- Datum: the rear face of the rear bearing, z = 0, positive toward the code disc.
- It carries a glass code disc in an encoder and is turned by a coupling at its front end; 2,000 rpm, both ways.
- Bearings: 12 mm bore, 5 wide, at z = -5 to 0 and z = -19 to -14. A spring pushes the front one away from the rear one with 25 N, and the spindle has to hold them together. The front bearing is fitted last, from the front.
- Disc: 60 mm across, 1.5 thick, front face at z = 3. Its 12 mm bore has a flat 4.5 from the axis, which sets the angle. The disc is centred under a camera and glued.
- Coupling: a tongue 4 mm wide that reaches back to z = -23; spindle end at z = -28. The tongue lies parallel to the disc's flat.
- Up to about 90 C; oil mist may reach it.
- Needed: 10,000 a year.

The disc must run true to the bearings, so both journals and the disc's seat are ground together, after turning from bar in one chucking. Stainless steel 303 cuts freely and won't rust beside the glass.

The rear journal is 12.005 mm and takes a press fit against a 14.5 mm shoulder. The front one is 11.99, so that its bearing slides on last. A snap ring in a groove in front of it takes the 25 N. Between the journals the spindle drops to 11.6 mm.

The disc lies on a flange 20 mm across and 2 thick. Its seat is 11.9 mm, and that 0.1 of play is the room for centring. A grinding wheel can't leave a sharp corner between seat and flange, and a radius of only 0.2 mm there would lift the centred disc, 0.05 mm clear of the seat, by about 0.07 mm. So the seat has a turned groove at its foot, 0.4 mm wide and 0.2 mm deep: the wheel runs out in it, short of the flange, and the disc lies flat. The flat is milled 4.45 mm from the axis, parallel to the coupling's slot, which is 4 mm wide and 6 deep. Slot and flat together carry the angle from the coupling to the disc.

The part in build123d (millimetres):

```python
"""Encoder spindle. The disc's flat is parallel to the coupling's slot.

The brief's z = 0, the rear face of the rear bearing, is at z = 259 here; both count toward the disc.
"""

from build123d import *

LEAD_IN = 0.5
TAIL_END = 226.5
COUPLING_D, COUPLING_T, COUPLING_FLOAT = 18, 3, 0.75  # the float is the gap along the axis on each side of the coupling
TONGUE = 4
COUPLING_Z, DRIVE_SLOT_DEPTH = TAIL_END + COUPLING_FLOAT, 6
CODER_BEARING, CODER_FRONT_Z, CODER_REAR_Z = (12, 21, 5), 240, 254  # 6801
CODER_WAVE = (17, 20.5, 0.25, 3, 1)
CODER_RIB_Z = CODER_FRONT_Z + CODER_BEARING[2] + CODER_WAVE[4]
SPINDLE_RING = (11.5, 1, 1.1, 1.8, 3.3)  # DIN 471 12 x 1
SPINDLE_FRONT, SPINDLE_SHOULDER = COUPLING_Z + COUPLING_T + COUPLING_FLOAT, CODER_REAR_Z + CODER_BEARING[2]
SPINDLE_FRONT_D, SPINDLE_REAR_D, SPINDLE_WAIST_D = CODER_BEARING[0] - 0.01, CODER_BEARING[0] + 0.005, CODER_BEARING[0] - 0.4  # g5 and k5
SPINDLE_COLLAR_D, SPINDLE_FLANGE_D, SPINDLE_FLANGE_T = 14.5, 20, 2
DISC_BORE = 12
DISC_Z = 262
GLASS_T = 1.5
DISC_FLAT, DISC_PLAY, FLAT_RELIEF = 4.5, 0.1, 0.3  # the flat clocks the disc's tracks to the spindle's slot; the play lets it be centred
SEAT_GROOVE_W, SEAT_GROOVE_DEPTH = 0.4, 0.2  # at the foot of the disc's seat; the grinding wheel runs out in it
ON_FLOOR = (Align.CENTER, Align.CENTER, Align.MIN)


def outline(*corners):
    """A polygon from (x, y) corners; a third number rounds that corner."""
    with BuildSketch() as sketch:
        points = [c[:2] for c in corners]
        area = sum(a[0] * b[1] - a[1] * b[0] for a, b in zip(points, points[1:] + points[:1]))
        Polygon(*(points if area > 0 else points[::-1]), align=None)
        for x, y, radius in (c for c in corners if len(c) == 3):
            fillet(sketch.vertices().sort_by_distance((x, y, 0))[0], radius)
    return sketch.sketch


def section(*corners):
    """A half section from (radius, z) corners, to be revolved about Z."""
    return Plane.XZ * outline(*corners)


def spindle_outside():
    """(radius, z) from the slotted end to the disc's flange."""
    front, rear, waist, collar = SPINDLE_FRONT_D / 2, SPINDLE_REAR_D / 2, SPINDLE_WAIST_D / 2, SPINDLE_COLLAR_D / 2
    return [(front - LEAD_IN, SPINDLE_FRONT), (front, SPINDLE_FRONT + LEAD_IN), (front, CODER_RIB_Z), (waist, CODER_RIB_Z + 1), (waist, CODER_REAR_Z - 1.5),
            (rear, CODER_REAR_Z - 0.5), (rear, SPINDLE_SHOULDER), (collar, SPINDLE_SHOULDER), (collar, DISC_Z - SPINDLE_FLANGE_T),
            (SPINDLE_FLANGE_D / 2, DISC_Z - SPINDLE_FLANGE_T)]


def spindle_head():
    """(radius, z) from the rear end over the disc's seat and the groove at its foot."""
    seat, end = (DISC_BORE - DISC_PLAY) / 2, DISC_Z + GLASS_T + LEAD_IN
    floor, groove_end = seat - SEAT_GROOVE_DEPTH, DISC_Z + SEAT_GROOVE_W
    return [(seat - LEAD_IN, end), (seat, end - LEAD_IN), (seat, groove_end), (floor, groove_end), (floor, DISC_Z), (SPINDLE_FLANGE_D / 2, DISC_Z)]


def make_ring(bore, d, length):
    """A plain ring, which cuts the snap ring's groove."""
    with BuildPart() as ring:
        Cylinder(d / 2, length, align=ON_FLOOR)
        Hole(bore / 2)
    return ring.part


head, (groove, _, groove_w, *_) = spindle_head(), SPINDLE_RING
with BuildPart() as spindle:
    revolve(section((0, SPINDLE_FRONT), *spindle_outside(), *head[::-1], (0, head[0][1])), Axis.Z)
    with Locations((0, 0, CODER_FRONT_Z - groove_w)):
        add(make_ring(groove, SPINDLE_FLANGE_D, groove_w), mode=Mode.SUBTRACT)
    with Locations((0, 0, SPINDLE_FRONT)):
        Box(COUPLING_D, TONGUE, DRIVE_SLOT_DEPTH, align=ON_FLOOR, mode=Mode.SUBTRACT)
    with Locations((0, DISC_FLAT - DISC_PLAY / 2, DISC_Z - FLAT_RELIEF)):
        Box(SPINDLE_FLANGE_D, SPINDLE_FLANGE_D, DISC_BORE, align=(Align.CENTER, Align.MIN, Align.MIN), mode=Mode.SUBTRACT)

result = spindle.part
```
